A wire feeder rides on a welding robot's arm, and this cover keeps spatter and dust off its drive but must come off quickly when wire is threaded. The feeder's chassis is 315 mm long and 181 mm wide, with end walls 158 mm high and long sides only 44 mm high; with x from its rear face and z from its underside, M5 threads for wing knobs sit in both long sides at x = 50 and 254 mm, z = 31, and one of those sides faces away from the operator. Sockets and plugs fill the front wall up to an earth screw whose head ends at z = 117, and every kilogram here loads the robot's shoulder.

The chassis already closes both ends, so the hood needs only a top, two full sides and a short front flap. The flap comes down to z = 119, 2 mm above the earth screw, and leaves all sockets free.

It is one piece of 1.5 mm steel sheet, laser-cut and bent three times. At 0.17 m² it weighs about 2 kg. Small gaps at the corners let the bends run out without tearing. Inside it matches the chassis's 181 mm width, so the knobs clamp it without pulling the sides in, and its roof clears the end walls by 2.5 mm.

The knobs on the far side are awkward to reach. There the holes are slots, 6.2 mm wide and open at the bottom: those knobs are only eased, the two near ones come out, and the hood lifts straight up. The blank's edges are brushed round before bending, since hands hold them often.

CAD program (CadQuery, mm):

```python
"""Feeder hood.

The chassis's rear face lies at x = -124 and its underside at z = 100; the side away from the operator faces -y.
"""

import cadquery as cq

FEEDER_X = (-124, 193)
FEEDER_Y = (-82, 102)
FEEDER_Z = (100, 262)
HOOD_WALL = 1.5
KNOB_X, KNOB_Z = (-74, 130), 131

(x0, x1), (y0, y1), (z0, z1), t = FEEDER_X, FEEDER_Y, FEEDER_Z, HOOD_WALL
bend, high = 2 * t, z1 - z0
end = x1 - bend - 1

# top and sides, bent from one sheet
inside = (
    cq.Workplane("XY", origin=(x0, y0 + t, z0))
    .box(end - x0, y1 - y0 - 2 * t, high - t, centered=False)
    .edges("|X and >Z")
    .fillet(t)
)
hood = (
    cq.Workplane("XY", origin=(x0, y0, z0))
    .box(end - x0, y1 - y0, high, centered=False)
    .edges("|X and >Z")
    .fillet(bend)
    .cut(inside)
)

# the sides run on to the front below the corner reliefs
side_ends = (
    cq.Workplane("XY", origin=(end, 0, z0))
    .pushPoints([(0, y0 + t / 2), (0, y1 - t / 2)])
    .box(x1 - end, t, high - 5, centered=(False, True, False))
)
hood = hood.union(side_ends).edges("|Y and <Z").fillet(2)

# front edge of the top, and the front flange
top_edge = cq.Workplane("XY", origin=(end, y0 + bend, z1 - t)).box(
    x1 - bend - end, y1 - y0 - 2 * bend, t, centered=False
)
front = (
    cq.Workplane("XZ", origin=(0, y1 - bend - 1, 0))
    .moveTo(x1, z1 - 43)
    .lineTo(x1, z1 - bend)
    .tangentArcPoint((x1 - bend, z1), relative=False)
    .lineTo(end, z1)
    .lineTo(end, z1 - t)
    .lineTo(x1 - bend, z1 - t)
    .tangentArcPoint((x1 - t, z1 - bend), relative=False)
    .lineTo(x1 - t, z1 - 43)
    .close()
    .extrude(y1 - y0 - 2 * (bend + 1))
)
hood = hood.union(top_edge).union(front)

# knob holes, through both sides
holes = (
    cq.Workplane("XZ", origin=(0, y1, 0))
    .pushPoints([(x, KNOB_Z) for x in KNOB_X])
    .circle(6.2 / 2)
    .extrude(y1 - y0)
)
# slots: the far knobs are only eased
slots = (
    cq.Workplane("XZ", origin=(0, y0 + t, 0))
    .pushPoints([(x, KNOB_Z - 40 / 2) for x in KNOB_X])
    .rect(6.2, 40)
    .extrude(t)
)
hood = hood.cut(holes).cut(slots)

result = hood
```
